A clock's pendulum bob needs a rod to hang it from the movement's swing arm. The owner must be able to put it on from the wall side, and lift it off again, without tools.

Datum: the crest of a ridged bar in the arm, at the middle of the arm's 2.4 mm thickness. Above the bar is a window 2.8 mm wide and 15 mm high. Below it, on the wall side, a groove 2.8 mm wide runs down for 14 mm; its walls reach 6.5 mm behind the datum. The back of the dial is 8.3 mm in front.

The bob is an open-backed steel dish, 68 mm across, 28 g. Its centre is 133 mm below the datum and its rim lies in a plane 1.5 mm behind it. The arm drives the swing, up to 10° each way. Rod and bob may weigh 50 g together. 20,000 a year, used indoors.

Bent steel wire, 2.5 mm thick, makes hook and rod in one piece and welds to the steel bob. It weighs 7 g, so the pendulum is 35 g.

The hook's inside radius is 1.5 mm, which gives a 3 mm gap over the 2.4 mm bar. That is only 0.6 of the wire's diameter, so the wire is soft cold-heading steel, C10C. The shank comes down behind the bar into the groove with 0.3 mm of play, and the groove's walls push it from side to side.

The tip is splayed forward by 30°, which opens the hook's mouth to 4.5 mm so that it finds the bar without being seen. It still clears the dial by 3.1 mm. Lifting the rod by 8 mm frees the tip, and the 15 mm window has room for that.

The shank is straight and touches the plane of the bob's rim. It ends level with the bob's lower edge, so it crosses the rim twice and can be welded at both places. Gold paint follows the welding.

The model, in CadQuery:

```python
"""Rod. Its origin is where the hook leaves the shank."""

import math

import cadquery as cq

HEIGHT = 400
WIDTH = 200
ROD_D = 2.5
HOOK_R, HOOK_L, TIP_ANGLE, TIP_L = 2.75, 2.5, 30, 2  # the hook's tip is splayed to find its bar
BOB_D = 68
BOB_BELOW = 211
PIVOT_UP = 40
HOOK_DROP = 118
AXIS_Z = HEIGHT - WIDTH / 2
PIVOT_Z = AXIS_Z + PIVOT_UP
HOOK_Z = PIVOT_Z - HOOK_DROP - (HOOK_R - ROD_D / 2)
ROD_L = HOOK_Z - (AXIS_Z - BOB_BELOW - BOB_D / 2)

splay = math.radians(TIP_ANGLE)
path = (
    cq.Workplane("YZ")
    .moveTo(0, -ROD_L)
    .lineTo(0, 0)
    .threePointArc((-HOOK_R, HOOK_R), (-2 * HOOK_R, 0))
    .lineTo(-2 * HOOK_R, -HOOK_L)
    .threePointArc(
        (
            -3 * HOOK_R + HOOK_R * math.cos(splay / 2),
            -HOOK_L - HOOK_R * math.sin(splay / 2),
        ),
        (
            -3 * HOOK_R + HOOK_R * math.cos(splay),
            -HOOK_L - HOOK_R * math.sin(splay),
        ),
    )
    .polarLine(TIP_L, -90 - TIP_ANGLE)
)

rod = cq.Workplane("XY", origin=(0, 0, -ROD_L)).circle(ROD_D / 2).sweep(path)

result = rod
```
